- Outer wall of a chute that guides chips round a bend, straight down past test contacts and round a second bend.
- Datum: centre of the test position; y runs down, z towards the tester; the chip's back lies on z = 0, leads pointing to +z.
- Chip: 19.2 long, body up to 3.6 thick, lead rows 7.62 apart, up to 7 g, static-sensitive.
- Bends: centres at (y −77, z −40) and (14, −40), turning 55° above and 45° below. The facing guide stands at radius 38.9 in both.
- Chips come from a shuttle up a 35° slope, across a small gap. The shuttle slides sideways and ends 9 mm before the upper bend; between the two stands a fence 8 mm thick, with a notch 13 mm wide, open at the top, for chip and rail.
- A plate behind, face at z = 22, holds the part by M3 screws at y = −45 and 5.
- A sensor at y = −2 looks towards +z and must see darkness when no chip is there.
- 100 a year.

Any joint along the chute would be a step to catch on, so one piece carries the sliding face through both bends. It is milled on its side from aluminium bar, 6 mm thick, which fits between the lead rows with about 0.7 mm a side.

The face has a radius of 43.7 mm. With the guide at 38.9, the outer corners of a 3.6 mm body reach √(42.5² + 9.6²) = 43.6 mm, so it just passes. Along the straight the face stands at z = 3.7.

At the top the mouth opens by 1.4 mm and the rail's sides narrow by 0.8 mm over 5 mm, to catch a chip that arrives high or off line. The back is flat at z = 23.5 and sits 1.5 mm deep in a groove of the plate, which keeps it straight.

For the sensor, a 4.2 mm hole nearly 20 mm deep returns no light. Black nickel drains charge.

The model, in build123d:

```python
"""Chute rail."""

import math
from build123d import *

X, Y, Z = Vector(1, 0, 0), Vector(0, 1, 0), Vector(0, 0, 1)
UP = (Align.CENTER, Align.CENTER, Align.MIN)
DOWN = (Align.CENTER, Align.CENTER, Align.MAX)
PITCH = {2.5: 0.45, 3: 0.5, 4: 0.7, 5: 0.8, 6: 1, 10: 1, 12: 1.5}  # M10 and M12 are fine threads
RAIL_WIDTH = 6
BODY_ROOM = 3.7
LEAD_IN, LEAD_IN_LENGTH = 0.8, 5  # how much each side of the rail narrows at its entry, and over what length
GAP = 0.5  # the shuttle ends this far short of INPUT_POCKET, and the rail starts twice as far beyond it
LIGHT_TRAP = 4.2
TRAY_SLOPE = 35
UPPER_SLOPE = 45
TRAY_END = (0, 440, 596)  # upper end of the shuttle's pocket, in the machine's frame
CURVE_RADIUS = 40
CHUTE_MOUTH = 1.4
INPUT_POCKET = 25
FENCE_THICK = 8
SITE_HEIGHT, SITE_RUN_OUT = 467, 14
CHUTE_START, CURVE_START = INPUT_POCKET + 2 * GAP, INPUT_POCKET + FENCE_THICK + GAP
TRAY = Pos(TRAY_END) * Rot(-TRAY_SLOPE, 0, 0)  # y runs down the 35° slope, z = 0 is its floor
UPPER_CENTRE = (TRAY * Pos(0, CURVE_START, -CURVE_RADIUS)).position
SITE = Pos(0, UPPER_CENTRE.Y + CURVE_RADIUS, SITE_HEIGHT) * Rot(-90, 0, 0)  # y runs down, z towards the tester
WORLD = Location()
TEST_PLATE = (-60, 27)
RAIL_BACK = 23.5
RAIL_DEPTH = 14
RAIL_HOLES = (-45, 5)
SITE_SENSOR_Y = -2


def side(frame, y, z, seen_from=WORLD):
    """A station's (y, z), as another station sees it."""
    return tuple((seen_from.inverse() * frame * Pos(0, y, z)).position)[1:]


def facing(point, out):
    """A place whose z points along out."""
    return Plane(point, x_dir=Y if abs(Vector(out).X) > 0.5 else X, z_dir=out).location


def drill(d, mouths, out, depth):
    with Locations(*[facing(p, out) for p in mouths]):
        Cylinder(d / 2, depth, align=DOWN, mode=Mode.SUBTRACT)


def tap_blind(size, mouths, out, depth):
    """A thread to depth, in a core hole that is three pitches deeper and ends in the drill's point."""
    core, floor = size - PITCH[size], depth + 3 * PITCH[size]
    drill(size, mouths, out, depth)
    drill(core, mouths, out, floor)
    with Locations(*[facing(Vector(p) - Vector(out) * floor, -Vector(out)) for p in mouths]):
        Cone(core / 2, 0, core / 2 * math.tan(math.radians(20)), align=UP, mode=Mode.SUBTRACT)


def outline(corners):
    """A face through corners (u, v) or (u, v, radius)."""
    points = [c[:2] for c in corners]
    turn = sum(a[0] * b[1] - a[1] * b[0] for a, b in zip(points, points[1:] + points[:1]))
    with BuildSketch() as face:
        Polygon(*(points if turn > 0 else points[::-1]), align=None)
        for corner in corners:
            if len(corner) == 3:
                fillet(face.vertices().sort_by_distance((*corner[:2], 0))[0], corner[2])
    return face.sketch


def on_curve(upper, radius, angle):
    """A point of the upper or lower chute curve, so many degrees from the upright run."""
    y = SITE_HEIGHT - UPPER_CENTRE.Z if upper else SITE_RUN_OUT
    return y + radius * math.sin(math.radians(-angle if upper else angle)), radius * math.cos(math.radians(angle)) - CURVE_RADIUS


inner, outer = CURVE_RADIUS + BODY_ROOM, CURVE_RADIUS + BODY_ROOM + RAIL_DEPTH
top, bottom, on_tray = 90 - TRAY_SLOPE, 90 - UPPER_SLOPE, lambda y, z: side(TRAY, y, z, SITE)
with BuildPart() as rail:
    with BuildSketch(Plane.YZ):
        with BuildLine():
            ThreePointArc(*[on_curve(True, inner + CHUTE_MOUTH * k * k / 8, top * k / 2) for k in (2, 1, 0)])
            Line(on_curve(True, inner, 0), on_curve(False, inner, 0))
            ThreePointArc(*[on_curve(False, inner, bottom * k / 2) for k in (0, 1, 2)])
            Polyline(on_curve(False, inner, bottom), on_curve(False, outer, bottom), (SITE_RUN_OUT + 4, RAIL_BACK), (TEST_PLATE[0] - 8, RAIL_BACK), on_curve(True, outer, 0))
            ThreePointArc(*[on_curve(True, outer, top * k / 2) for k in (0, 1, 2)])
            Polyline(on_curve(True, outer, top), on_tray(CHUTE_START, outer - CURVE_RADIUS), on_tray(CHUTE_START, BODY_ROOM + CHUTE_MOUTH), on_curve(True, inner + CHUTE_MOUTH / 2, top))
        make_face()
    extrude(amount=RAIL_WIDTH / 2, both=True)
    with BuildSketch(Plane(SITE.inverse() * TRAY)):  # its entry is pointed
        for s in (-1, 1):
            add(outline([(s * RAIL_WIDTH / 2, CHUTE_START), (s * RAIL_WIDTH / 2, CHUTE_START + LEAD_IN_LENGTH), (s * (RAIL_WIDTH / 2 - LEAD_IN), CHUTE_START)]))
    extrude(amount=2 * RAIL_DEPTH, mode=Mode.SUBTRACT)
    tap_blind(3, [(0, y, RAIL_BACK) for y in RAIL_HOLES], Z, 7)
    drill(LIGHT_TRAP, [(0, SITE_SENSOR_Y, RAIL_BACK)], Z, RAIL_BACK)

result = rail.part
```
